- Carries a spray nozzle's rod under a drone's motor mount.
- Above: a flat aluminium cover, 2.5 mm thick, with a 16.3 mm hole. Datum: the cover's lower face, on the hole's axis. Inside the mount there is room for a nut 22 mm across flats.
- Below: a round tube of 18 mm outside diameter, hanging straight down. Its lower end is 158 mm under the datum.
- An 8 mm hose runs from the mount down into the tube.
- Worst load: a 100 N sideways knock at the nozzle's tip, 46 mm below the tube's end.
- It hangs in spray and is washed with a hose.
- Needed: 2,400 a year.

The knock gives 100 x 204 = 20.4 N m at the cover, and the hose must pass through the same neck. Everything is round about one axis, so it is turned from 6061-T6.

An M16 x 1 stud, 8.5 mm long, goes up through the cover and takes a 4 mm thin nut with 2 mm to spare. The fine thread leaves a thick neck round the 12 mm hose way: at its root the knock gives about 114 MPa. The shoulder is 21 mm wide and seats on the cover.

Below is an 18.15 mm socket, 44 mm deep, in which the tube is bonded. The gap of 0.075 mm per side suits the adhesive, and the depth of more than two diameters keeps the tube straight under a side load. A 3 mm floor stops the tube and leaves the hose way open.

The part in CadQuery (millimetres):

```python
"""Rod holder."""

import cadquery as cq

LEAD = 0.5
ROD_HOLDER_D, ROD_HOLDER_L = 21, 47
ROD_HOLDER_FLOOR = 3
ROD_SEAT = 18.15
ROD_STUD = (16, 1, 8.5)
ROD_WAY_D = 12


def rod_holder_profile():
    """Outside and inside from the socket's mouth to the stud's end, as (z, r); the shoulder is at z = 0."""
    r, seat, stud, end, way = ROD_HOLDER_D / 2, ROD_SEAT / 2, ROD_STUD[0] / 2, ROD_STUD[2], ROD_WAY_D / 2
    return ([(-ROD_HOLDER_L, r - LEAD), (LEAD - ROD_HOLDER_L, r), (0, r), (0, stud), (end - 0.7, stud), (end, stud - 0.7)],
            [(-ROD_HOLDER_L, seat + 0.3), (0.3 - ROD_HOLDER_L, seat), (-ROD_HOLDER_FLOOR, seat), (-ROD_HOLDER_FLOOR, way), (end, way)])


outside, inside = rod_holder_profile()
result = (
    cq.Workplane("XZ")
    .polyline([(r, z) for z, r in outside + inside[::-1]])
    .close()
    .revolve(360, (0, 0), (0, 1))
)
```
